This upright carries a robot arm at working height. It joins a floor plate to a round top plate.

- Datum: the floor plate's top face, z = 0. The top plate's underside lies at z = 840 mm, parallel to it and on the same axis.
- An emergency stop puts 1,900 N m of bending on the foot.
- In work the arm puts up to 330 N m on the top, which may then move sideways by 0.5 mm at most.
- Under the top plate, a cable bracket's back stands 51 mm from the axis.
- Four M10 screws, 75 mm from the axis, are tightened from below the top plate.
- The part stands indoors on a workshop floor and is never taken off its plates.
- 1,500 a year.

Stiffness decides the section. A round tube is equally stiff whichever way the arm points, and it needs only two saw cuts. I take 90 mm outside with an 8 mm wall, in S235 because it welds well to both plates.

Its second moment of area is 1.75 million mm⁴. With 330 N m at the top, the sideways movement is M L² / 2EI = 0.32 mm. A 60 x 5 mm tube would move 5.3 times as far, about 1.7 mm.

At 1,900 N m the tube is stressed to 1,900,000 / 38,900 = 49 MPa, far under its yield of 235 MPa.

The outside radius of 45 mm leaves 6 mm to the bracket, enough for a 6 mm weld bead, and keeps well clear of the M10 screws. The length is the full 840 mm between the plates, with plain square ends. Paint goes on after welding.

CAD program (OpenSCAD, mm):

```openscad
// Column.

$fn = 180;

COLUMN_R = 45;
COLUMN_WALL = 8;
COLUMN = 840;

eps = 0.01;

inner_r = COLUMN_R - COLUMN_WALL;
outer_r = COLUMN_R;
width = COLUMN;

module ring() {
    difference() {
        cylinder(r = outer_r, h = width);
        translate([0, 0, -eps])
            cylinder(r = inner_r, h = width + 2 * eps);
    }
}

ring();
```
